One of these sits on each end of a servo motor's stator stack and carries the coils' end turns. Datum: the stack's end face, heights measured away from it.

The stack has twelve teeth 8.6 mm wide, 30° apart, from a 58 mm bore to slot bottoms 43.5 mm out along each tooth. Up to 30.5 mm out their tips are broader, and leave slot mouths 4 mm wide. Twelve holes of 2.5 mm, one behind each tooth, lie on a 93 mm circle, three of them at 90°, 210° and 330°. A tab at 270°, seen from the board's end, sets the stack's angle in the housing, where the board's connector must meet an opening. Slot liners 0.5 mm thick pass through this piece. Each tooth takes 44 turns of 0.8 mm wire, which build up about 2 mm beside the tooth tips and 5 mm at the slot bottoms.

At one end a circuit board, 98.5 mm outside and 60 mm inside, rests 12 mm up. It must fit one way only, and is soldered in place. At the other end a wheel of 88 mm diameter turns 13.5 mm from the stack. The housing's bore is 98 mm at the wheel's end and at least 100 mm at the board's.

The winding reaches about 120 °C. No wire may stray into the rotor's bore. 6,000 a year.

Thin walls, soldering nearby and a hot winding point to PPS with 40 % glass, injection moulded. One shape serves both ends, so one mould is enough.

A 2.5 mm plate covers the stack's end, with slot openings 0.15 mm larger all round so that the liners pass. On each tooth a saddle 1.5 mm high with rounded edges turns the wire without a sharp bend. A guard 1.1 mm thick stands 7 mm high round the 58.5 mm bore and keeps the end turns away from the rotor.

The outer rim is 97 mm across and 12 mm high, and the board rests on it. Three keys on top, at 15°, 165° and 255°, are spaced unevenly, so the board fits one way. At the other end they stand about 3 mm outside the wheel.

Three 2.3 mm pegs locate the piece on the stack, but they enter its twelve holes in any of twelve positions, and the board turns with the piece. The pegs alone would let the board's connector miss its opening by 30° or more. So the plate has a lug on its edge at 270°, 5 mm wide and reaching 50.9 mm out like the stack's tab. The piece is put on with lug and tab in line, and both run in the housing's keyway, 7 mm wide and 51.5 mm deep from the axis. In any other position the lug stands 0.9 mm too far out for the 100 mm bore, and the stator doesn't go in. The holder for winding has a like keyway, so that a wrong position shows before any wire is wound. Turned over for the wheel's end, the piece still has its lug at 270°, and the keyway runs on there. Rim, lug and guard have at least 1° of draft, save the guard's bore, which has 0.6° over its 7 mm, and a flat on the rim sinks the gate's scar.

CAD program (build123d, mm):

```python
"""End insulator."""

import math
from functools import cache
from build123d import *

FRONT_BORE = 98
SLOTS = 12
SLOT_PITCH = 360 / SLOTS
STATOR_BORE = 58
KEYWAY_W, KEYWAY_FLOOR = 7, 51.5  # in the housing, for the stack's tab and this piece's lug
TAB_W, TAB_TIP = KEYWAY_W - 2, KEYWAY_FLOOR - 0.6
TOOTH_W, SHOE_AT, YOKE_AT, SLOT_R, TIP_R = 8.6, 30.5, 43.5, 0.8, 0.5
PEG_CIRCLE = 93
PEG_D = 2.3
PEG_L = 2.5
LINER_T, LINER_PLAY = 0.5, 0.15
LANE = 3
SLOT_MOUTH = LANE + 2 * LINER_T
INSULATOR_D, INSULATOR_BORE, INSULATOR_T, RIM_BORE, RIM_H = FRONT_BORE - 1, 58.5, 2.5, 93.4, 12
GATE_FLAT = 48.1
GUARD_T, GUARD_H, SADDLE_H = 1.1, 7, 1.5
KEY_ANGLES, KEY_W, KEY_T, KEY_H = (15, 165, 255), 4, 1.2, 2.5  # uneven, so that the board fits one way
PHASE_ANGLE = 105


def polar(r, angle):
    return r * math.cos(math.radians(angle)), r * math.sin(math.radians(angle))


def turned(x, y, angle):
    c, s = polar(1, angle)
    return x * c - y * s, x * s + y * c


def slope(length, angle):
    return length * math.tan(math.radians(angle))


def both_sides(half):
    return half + [(-x, y, r) for x, y, r in reversed(half)]


PEGS = [polar(PEG_CIRCLE / 2, a) for a in (90, 210, 330)]
TEETH = [PHASE_ANGLE + (k + 0.5) * SLOT_PITCH for k in range(SLOTS)]  # U, V, W in turn


def outline(corners, plane=Plane.XY):
    """A polygon through corners (x, y) or (x, y, radius)."""
    points = [c[:2] for c in corners]
    if sum(a[0] * b[1] - a[1] * b[0] for a, b in zip(points, points[1:] + points[:1])) < 0:
        points.reverse()
    with BuildSketch(plane) as sketch:
        Polygon(*points, align=None)
        for r in sorted({c[2] for c in corners if len(c) == 3} - {0}):
            spots = [c[:2] for c in corners if c[2:] == (r,)]
            fillet([v for v in sketch.vertices() if any(math.dist((v.X, v.Y), p) < 1e-4 for p in spots)], r)
    return sketch.sketch


def section(corners):
    """A half section (radius, z) to revolve about Z."""
    return outline(corners, Plane.XZ)


def slot_side(along, across):
    """A point given along and across a tooth, in the frame of the slot beside it, which lies on X."""
    return turned(along, across, -SLOT_PITCH / 2)


def slot_corners(inset=0, start=STATOR_BORE / 2 - 1):
    """One slot, inset from its wall: from start in its mouth round the winding room and back."""
    mouth, flank, back, r = SLOT_MOUTH / 2 - inset, TOOTH_W / 2 + inset, YOKE_AT - inset, SLOT_R - inset
    shoe = slot_side(SHOE_AT + inset, flank)
    neck = shoe[0] + slope(-shoe[1] - mouth, SLOT_PITCH / 2)
    half = [(start, -mouth, TIP_R if start < STATOR_BORE / 2 else 0), (neck, -mouth, TIP_R + inset), (*shoe, r), (*slot_side(back, flank), r)]
    return half + [(back / polar(1, SLOT_PITCH / 2)[0], 0, r)] + [(x, -y, r) for x, y, r in reversed(half)]


@cache
def make_end_insulator():
    slot = outline(slot_corners(-LINER_PLAY))
    bore, rim, lean, guard_lean = INSULATOR_BORE / 2, RIM_BORE / 2, slope(RIM_H, 1), slope(GUARD_H - INSULATOR_T, 1)
    tooth = TOOTH_W / 2 - LINER_PLAY
    saddle = both_sides([(tooth, INSULATOR_T, 0), (tooth, INSULATOR_T + SADDLE_H, SADDLE_H - 0.2)])
    with BuildPart() as saddles:
        for angle in TEETH:
            extrude(outline(saddle, Plane.YZ.rotated((0, 0, angle)).offset(bore + GUARD_T / 2)), YOKE_AT - bore)
    with BuildPart() as insulator:
        # The plate, its rim, and the guard that keeps the end turns out of the bore
        revolve(section([(bore, 0), (INSULATOR_D / 2, 0), (INSULATOR_D / 2 - lean, RIM_H), (rim + lean, RIM_H), (rim, INSULATOR_T, 0.5),
                         (bore + GUARD_T, INSULATOR_T, 0.25), (bore + GUARD_T - guard_lean, GUARD_H), (bore + guard_lean, GUARD_H)]), Axis.Z)
        # A round-edged saddle on each tooth turns the wire
        add(saddles.part)
        with BuildSketch(), PolarLocations(0, SLOTS, SLOT_PITCH / 2):
            add(slot)
        extrude(amount=GUARD_H, mode=Mode.SUBTRACT)
        with BuildSketch(Plane.XY.offset(INSULATOR_T)), PolarLocations(bore, SLOTS, SLOT_PITCH / 2):
            Rectangle(4 * GUARD_T, SLOT_MOUTH + 4 * LINER_PLAY)
        extrude(amount=GUARD_H, taper=-1, mode=Mode.SUBTRACT)
        # A flat on the rim sinks the gate's scar
        split(bisect_by=Plane((GATE_FLAT, 0, 0), z_dir=(RIM_H, 0, lean)), keep=Keep.BOTTOM)
        # A lug in line with the stack's tab lets the piece into the housing at one angle only
        with BuildSketch(), Locations((0, 1 - INSULATOR_D / 2)):
            Rectangle(TAB_W, TAB_TIP + 1 - INSULATOR_D / 2, align=(Align.CENTER, Align.MAX))
        extrude(amount=INSULATOR_T, taper=1)
        # Keys for the board, pegs for the stack
        with BuildSketch(Plane.XY.offset(RIM_H)):
            with Locations(*[Location(polar((INSULATOR_D + RIM_BORE) / 4, a), a) for a in KEY_ANGLES]):
                Rectangle(KEY_T, KEY_W)
        extrude(amount=KEY_H, taper=3)
        with BuildSketch(), Locations(*PEGS):
            Circle(PEG_D / 2)
        extrude(amount=-PEG_L, taper=3)
    return insulator.part


result = make_end_insulator()
```
